Air in a robot vacuum's bin rises from a hinged door, through a filter, to a fan. This part holds the filter, a 2 mm fleece, and is pulled out by hand for cleaning.

Datum: middle of the opening's front edge, at the face toward the door; y rearward, z upward into the bin.

- Opening in the cover: corners (±95, 0), (±95, 23.5), (±90, 32.5), (±71, 46.5), (±48, 46.5), (±43, 32.5); its wall runs from z 0 to 2.
- Closed door at z −2; a curb on it, 6 mm behind the front edge, reaches z 0.7.
- A flat plate lies at z 10.4. Air must flow freely between fleece and plate.
- Suction of 300 Pa lifts the filter with about 2 N.
- No dust may pass round the edge.
- No tools for removal; washable.
- 50,000 a year.

A soft frame can be both seal and snap, so it is injection moulded in TPE and needs no separate gasket. Its rim is 0.3 mm larger than the opening all round and is squeezed in the 2 mm wall. Small barbs stand out 0.7 mm behind that wall and hold the frame until it is pulled. Two upright tabs, ending 0.3 mm short of the door, give fingers a grip.

The fleece lies in a tray above a grid of nine 2 mm ribs. It is glued to the ribs and to the 2 mm ledge round them, since the tray is open above and suction would lift a loose fleece out and draw dust past its edge. The grid sits at z 2, which clears the door's curb by 1.3 mm. Dust collects on the underside, so it drops toward the door.

Suction would lift a soft frame against the plate and choke the flow. Four feet reach to the plate at z 10.4 and keep 4.4 mm open above the frame. The opening's whole area of about 71 cm² is used, less rim and ribs.

The model, in build123d:

```python
"""Filter frame. A soft tray that seals in the door's opening. In use it hangs over the door, so fine dust drops off it; it is drawn out by two tabs.
The brief's datum lies at (0, -81.5, 71.7) here; y runs forward, and z down toward the door."""

import math
from build123d import *

WALL = 2
DRAFT = 1
RIB_DRAFT = 0.6
PLATE_TOP = 61.3
SEAL = 3
SEAL_SQUEEZE = 1
FILTER_Z, FILTER_T, FILTER_SQUEEZE, FILTER_BARB = 66, 2, 0.3, 0.7
FILTER_RIB_Y, FILTER_RIB_PITCH, FILTER_RIB_FAN = -103, 18.5, 8
DOOR_Z = 73.7
SEAL_Z = DOOR_Z - SEAL + SEAL_SQUEEZE
LEDGE_Z = SEAL_Z - WALL
CUT = Mode.SUBTRACT


def pair(*points):
    """Each point, and its twin on the other side."""
    return [(side * p[0], *p[1:]) for p in points for side in (1, -1)]


def outline(*corners):
    """A face through corners (x, y) or (x, y, radius)."""
    points, marks = [Vector(*c[:2]) for c in corners], []
    for k, (corner, here) in enumerate(zip(corners, points)):
        back, on = (points[k - 1] - here).normalized(), (points[(k + 1) % len(points)] - here).normalized()
        radius, half = corner[2] if len(corner) > 2 else 0, math.acos(max(-1, back.dot(on))) / 2
        crown = here + (back + on).normalized() * (radius / math.sin(half) - radius) if radius else None
        reach = radius / math.tan(half) if radius else 0
        marks.append((here + back * reach, crown, here + on * reach))
    edges = []
    for (start, crown, end), following in zip(marks, marks[1:] + marks[:1]):
        if crown is not None:
            edges.append(Edge.make_three_point_arc(start, crown, end))
        if (following[0] - end).length > 1e-6:
            edges.append(Edge.make_line(end, following[0]))
    face = Face(Wire(edges))
    return face if face.normal_at().Z > 0 else -face


def symmetric(*half):
    return outline(*half, *[(-c[0], *c[1:]) for c in reversed(half)])


def rect(x0, x1, y0, y1, radius=0):
    return outline((x0, y0, radius), (x1, y0, radius), (x1, y1, radius), (x0, y1, radius))


def centred(wide, long, radius=0, at=(0, 0)):
    return rect(at[0] - wide / 2, at[0] + wide / 2, at[1] - long / 2, at[1] + long / 2, radius)


def grown(face, by):
    face = Face(face.outer_wire().offset_2d(by, Kind.INTERSECTION))
    return face if face.normal_at().Z > 0 else -face


def tapered(face, z0, z1, draft=DRAFT):
    """The outline at z0, drawn to z1 and narrowing on the way."""
    way = Vector(0, 0, 1 if z1 > z0 else -1)
    solid = Solid.extrude(face.faces()[0].translate((0, 0, z0)), way * abs(z1 - z0))
    if not draft:
        return solid
    return solid.draft([f for f in solid.faces() if abs(f.normal_at().Z) < 0.01], Plane((0, 0, z0), z_dir=way), draft)


def pad(faces, z0, z1, draft=DRAFT, mode=Mode.ADD):
    add([tapered(f, z0, z1, draft) for f in (faces if isinstance(faces, list) else [faces])], mode=mode)


def pocket(faces, z0, z1, draft=DRAFT):
    pad(faces, z0, z1, draft, CUT)


def filter_outline(by):
    return grown(door_opening(corner=0), by)


def door_opening(front=-81.5, corner=1):
    return symmetric((95, front, corner), (95, -105), (90, -114), (71, -128), (48, -128), (43, -114))


rim, grid, foot = SEAL_Z - 0.2, FILTER_Z + FILTER_T, FILTER_Z - 0.3
ribs = [Location((k * FILTER_RIB_PITCH, FILTER_RIB_Y), -k * FILTER_RIB_FAN * (abs(k) < 4)) * centred(2, 70) for k in range(-4, 5)]
with BuildPart() as frame:
    pad(filter_outline(FILTER_SQUEEZE), LEDGE_Z, rim, 0)
    pad(filter_outline(-0.3), LEDGE_Z, foot)
    barbs = [(filter_outline(FILTER_BARB) & rect(-38, 38, *ends)).face() for ends in ((-120, -108), (-88, -78))]  # they snap behind the ledge
    pad(barbs, LEDGE_Z, LEDGE_Z - 0.7, 0)
    pad(barbs, LEDGE_Z - 0.7, LEDGE_Z - 2.7, 30)
    pocket(filter_outline(-0.6), rim, LEDGE_Z, 35)
    pocket(filter_outline(-1.8), foot, grid, 0)
    pocket(list(filter_outline(-3.8).cut(*ribs).faces()), grid, LEDGE_Z, 0)
    pad([centred(1.8, 10, at=at) for at in pair((4 * FILTER_RIB_PITCH, FILTER_RIB_Y))], LEDGE_Z, DOOR_Z - 0.3)
    pad([centred(8, 1.3, at=at) for at in pair((36, -82.6), (36, -112.9))], foot, PLATE_TOP, RIB_DRAFT)  # feet that keep the air's way open

result = frame.part
```
